A fan hub in a model jet needs a nose that parts the incoming air and also clamps the fan to its drive.

- Datum: the plane where the hub's front taper is 18.4 mm across. From there the taper closes to 17.6 mm over 1.2 mm.
- The hub is 21.4 mm across, with a shoulder 0.3 mm behind the datum.
- Inside, the hub's boss is 9 mm across and reaches 5.8 mm forward. Ribs slope from the boss down to the taper's rim.
- Drive nose: 3.8 mm across, ending at 11 mm, with an M2 thread 5.2 mm deep.
- Fastener: one M2 × 8 pan head screw, head 3.5 mm across, tightened to 125 N.
- Room ahead: 25 mm.
- It turns at up to 62,000 rpm and must stay centred; air passes at 62 m/s.
- 30,000 a year.

Centring comes first at 62,000 rpm. The rear has an inner taper that matches the hub's, so tightening the screw draws the part true without a close moulded diameter. Its rear edge stays 0.3 mm clear of the hub's shoulder, so the taper alone seats.

It is moulded in PA6-GF30 in a two-plate mould, parted at the base, with an edge gate there. Behind the tip the wall is 1.2 to 1.5 mm, which keeps it light and limits sinking. The outside runs from the hub's 21.4 mm to a 3.7 mm tip in a slightly bulged cone 14.5 mm long.

The tip is 2.5 mm thick under the screw head, where 125 N makes about 22 MPa, and has a 2.2 mm hole. Its inner roof is at 12 mm, 1 mm ahead of the drive nose. The screw's pull therefore goes through the taper into the fan, and 4.5 mm of thread is engaged.

The part in FreeCAD (millimetres):

```python
"""Spinner."""

import math

import FreeCAD as App
import Part
from FreeCAD import Vector

HUB_D = 21.4
TAPER_D, TAPER_H, TAPER, SKIRT_GAP = 18.4, 1.2, 1 / 3, 0.3  # the spinner seats on this taper, with its skirt clear of the hub
SPINNER_H, SPINNER_TIP_D, SPINNER_R = 14.5, 3.7, 120
SPINNER_WALL, SPINNER_TIP_T, SPINNER_HOLE = 1.3, 2.5, 2.2

socket, hole, roof = TAPER_D / 2, SPINNER_HOLE / 2, SPINNER_H - SPINNER_TIP_T
skirt, tip = Vector(HUB_D / 2 - 0.3, 0, 0.9), Vector(SPINNER_TIP_D / 2, 0, SPINNER_H)
outline = Part.makePolygon([
    tip,
    Vector(hole, 0, SPINNER_H),
    Vector(hole, 0, roof),
    Vector(tip.x, 0, roof),
    Vector(HUB_D / 2 - SPINNER_WALL - 1.1, 0, TAPER_H + 0.8),
    Vector(socket - (TAPER_H + SKIRT_GAP) * TAPER, 0, TAPER_H + SKIRT_GAP),
    Vector(socket, 0, 0),
    Vector(HUB_D / 2, 0, 0),
    skirt,
])

# the outside bulges outwards from the chord between skirt and tip
chord = tip - skirt
bulge = SPINNER_R - math.sqrt(SPINNER_R**2 - (chord.Length / 2) ** 2)
outward = Vector(0, 1, 0).cross(chord).normalize()
crown = (skirt + tip) * 0.5 + outward * bulge
arc = Part.Arc(skirt, crown, tip).toShape()

profile = Part.Face(Part.Wire(outline.Edges + [arc]))
spinner = profile.revolve(Vector(0, 0, 0), Vector(0, 0, 1), 360)

result = spinner
Part.show(result)
```
